Where a ukulele's tuning post leaves the front of the wooden head, the string drags it sideways, and bare wood would wear oval. This piece guides the post there. The post is 5.9 mm thick and turns slowly by hand. The head is 14 mm thick, with an 8.5 mm hole right through. The string is wound on the post from about 4 mm above the head's front face, and must not rub on anything below it. At its outer end the piece takes up to 95 N sideways, constantly. It is visible from the front, should hide the edge of the hole, and has to stay in place without the post. Four go in each instrument, 240 a year.

A steady side load on soft wood calls for a sleeve with enough length. I turn it from brass, which is kind to the post, and plate it with nickel because it shows. The bore is 6 mm, so the post has 0.1 mm of play.

The body goes 7 mm into the head. That spreads the load over 8.5 x 7 mm, an average of 95 / 60 = 1.6 MPa, though more near the mouth. It is knurled and measures 8.55 mm over the knurl for an 8.5 mm hole, so it presses in and stays. The first 0.5 mm tapers down to 7.5 mm, to start it straight without tearing the wood.

An 11 mm flange covers the hole's edge and stops the piece at the right depth. It is only 1.2 mm thick, well below the string's lowest turn, and its rim is chamfered.

The part in FreeCAD (millimetres):

```python
"""Bushing, pressed into the head's face. The knurl on its body is not modelled; the body is drawn at the size over the knurl."""

import FreeCAD as App
import Part
from FreeCAD import Vector

play = 0.05
post_bore = 6
bush_hole, bush_l, flange_d, flange_t = 8.5, 7, 11, 1.2


def turned(*profile):
    """A round piece from its outline of (diameter, z) points."""
    points = [Vector(d / 2, 0, z) for d, z in profile]
    outline = Part.makePolygon(points + points[:1])
    return Part.Face(outline).revolve(Vector(0, 0, 0), Vector(0, 0, 1), 360)


bush_profile = [(bush_hole - 1, -bush_l), (bush_hole + play, 0.5 - bush_l), (bush_hole + play, 0), (flange_d, 0), (flange_d, flange_t - 0.5), (flange_d - 1, flange_t)]

result = turned((post_bore, -bush_l), *bush_profile, (post_bore, flange_t))
Part.show(result)
```
